This upright forms the front edge of a cabinet's right side, 1,530 mm high. It carries the door and the front ends of the shelves. Measure from its inner face, its front edge and mid-height.

1. Hinges: three leaves, 60 mm long and 1.8 thick, lie on the front edge at heights -632, -2 and +628. The 6.6 mm barrel is centred 29.5 mm from the inner face, and the leaf ends 4.5 mm from it. Three 3.5 × 25 screws, 21 mm apart, sit 13 mm from the inner face.
2. Side panel: it starts 95 mm behind the front edge and stays dry. Its tongue is 8 mm thick and 10 long, with its outer face at 18 mm.
3. Cross boards at heights -752.5, 0 and +752.5 have 8 mm dowel holes, 24 deep, 37 and 69 mm from the front. Dowels are 40 long.
4. Shelf pins, 5 mm and 10 long, sit 37 mm from the front, in 32 mm steps up to 128 mm either side of heights ±384. Each carries 115 N.
5. A child on the door pulls the top hinge with about 135 N.
6. Humidity is 35 to 65%. The outside shows as a raised oak plank.
7. 300 a year.

Screws, pins and dowels all need solid wood, so this is planed oak with its grain upright. It is 26 mm thick, which brings the outer face just inside the hinge barrel. At 93 mm wide it leaves 2 mm before the panel. The wood behind the dowels swells about 0.6 mm into that.

The groove is 8.2 mm wide and 11 deep, so the tongue can slide. The hinge mortises are 1.8 mm deep and open to the outer face, with 5.5 mm corners left by a stock cutter. The hinge screws' pilot holes end 26 mm from the front edge, 7 mm short of the first dowel holes.

Dowel holes go 18 mm deep and pin holes 12, so neither reaches the show face. The outer edge beside the panel is rounded to 6 mm to bring out the plank. The front outer edge and the ends are eased by 2 mm.

The part in CadQuery (millimetres):

```python
"""Right front plank. x runs down from mid-height, y back from the front edge and z out from the inner face."""

import cadquery as cq

DEPTH, SIDE_H = 485, 1530
FRONT_PLANK_W = 93
PLANK_T, PANEL_T = 26, 18
PLANK_R, EASE = 6, 2  # rounding of the planks, and of the other arrises
POCKET_R = 5.5  # corners of routed pockets
TONGUE_T = 8
GROOVE_DEPTH = 11
PLAY = 0.2
SHELF_T = 25
ROW, PITCH, PIN_HOLES, LOOSE_FROM_MID = 37, 32, 9, 384  # rows of the 32 mm system
PLINTH_H = 215
FOOT_T = 32
LEVELLER_T = 5
DOOR_DROP = 2
HINGE_PITCH = 630
HINGE_L = 60
LEAF_W = 25
LEAF_T = 1.8
PIN_OUTSET, LEAF_SCREW_PITCH = 3.5, 21
PIN_D = 5
PIN_HOLE_DEPTH = 12
HINGE_SCREW = (3.5, 25)
DOWEL_D = 8
DOWEL_IN_PLANK = 18
PILOT = {2.9: 2, 3: 2, 3.5: 2.5, 4: 2.8, 4.2: 3}  # drill for each screw
TIP_ROOM = 1
RIGHT = -1  # turns a height into x, which runs down
PLINTH_Z = LEVELLER_T + FOOT_T
CASE_Z = PLINTH_Z + PLINTH_H
MID_Z, TOP_Z = CASE_Z + SIDE_H / 2, CASE_Z + SIDE_H
DOOR_Z = MID_Z - DOOR_DROP
SHELF_Z, RAIL_Z = MID_Z - SHELF_T / 2, TOP_Z - SHELF_T
DOWEL_Z = [z + SHELF_T / 2 for z in (CASE_Z, SHELF_Z, RAIL_Z)]
DOWEL_X = (ROW, ROW + PITCH, DEPTH - ROW - PITCH, DEPTH - ROW)
LOOSE_Z = (MID_Z - LOOSE_FROM_MID, MID_Z + LOOSE_FROM_MID)
PIN_Z = [z + PITCH * (i - PIN_HOLES // 2) for z in LOOSE_Z for i in range(PIN_HOLES)]
HINGES = (-HINGE_PITCH, 0, HINGE_PITCH)
LEAF_SCREWS = (-LEAF_SCREW_PITCH, 0, LEAF_SCREW_PITCH)
MORTISE_L, MORTISE_W = HINGE_L + 2 * PLAY, LEAF_W - PIN_OUTSET + PLAY
LEAF_SCREW_IN = PLANK_T / 2
ALONG_X = (True, False, False)


def bore(workplane, points, d, depth):
    """Drills for holes that run from the workplane, along its normal if the depth is positive."""
    return workplane.pushPoints(points).circle(d / 2).extrude(depth)


def softened(width, thickness):
    """A plank whose outer face is rounded toward +y, and eased at its ends and toward -y."""
    blank = cq.Workplane("XY").box(SIDE_H, width, thickness, centered=ALONG_X)
    profile = blank.edges(">Y and >Z").fillet(PLANK_R)
    piece = blank.faces(">Z").edges("|Y or <Y").fillet(EASE)
    return piece.intersect(profile)


hand = RIGHT

hinges = [hand * (DOOR_Z + z - MID_Z) for z in HINGES]

groove = cq.Workplane("XY").box(SIDE_H, 2 * GROOVE_DEPTH, TONGUE_T + PLAY).translate(
    (0, FRONT_PLANK_W, PANEL_T - (TONGUE_T + PLAY) / 2)
)
mortises = (
    cq.Workplane("XZ")
    .pushPoints([(x, PLANK_T) for x in hinges])
    .rect(MORTISE_L, 2 * MORTISE_W)
    .extrude(-LEAF_T)
    .edges("|Y")
    .fillet(POCKET_R)
)
leaf_screws = bore(
    cq.Workplane("XZ", origin=(0, LEAF_T, 0)),
    [(x + d, PLANK_T - LEAF_SCREW_IN) for x in hinges for d in LEAF_SCREWS],
    PILOT[HINGE_SCREW[0]],
    -(HINGE_SCREW[1] - LEAF_T + TIP_ROOM),
)
dowels = bore(
    cq.Workplane("XY"),
    [(z - MID_Z, y) for z in DOWEL_Z for y in DOWEL_X[:2]],
    DOWEL_D,
    DOWEL_IN_PLANK,
)
pins = bore(cq.Workplane("XY"), [(z - MID_Z, ROW) for z in PIN_Z], PIN_D, PIN_HOLE_DEPTH)

plank = (
    softened(FRONT_PLANK_W, PLANK_T)
    .cut(groove)
    .cut(mortises)
    .cut(leaf_screws)
    .cut(dowels)
    .cut(pins)
)

result = plank
```
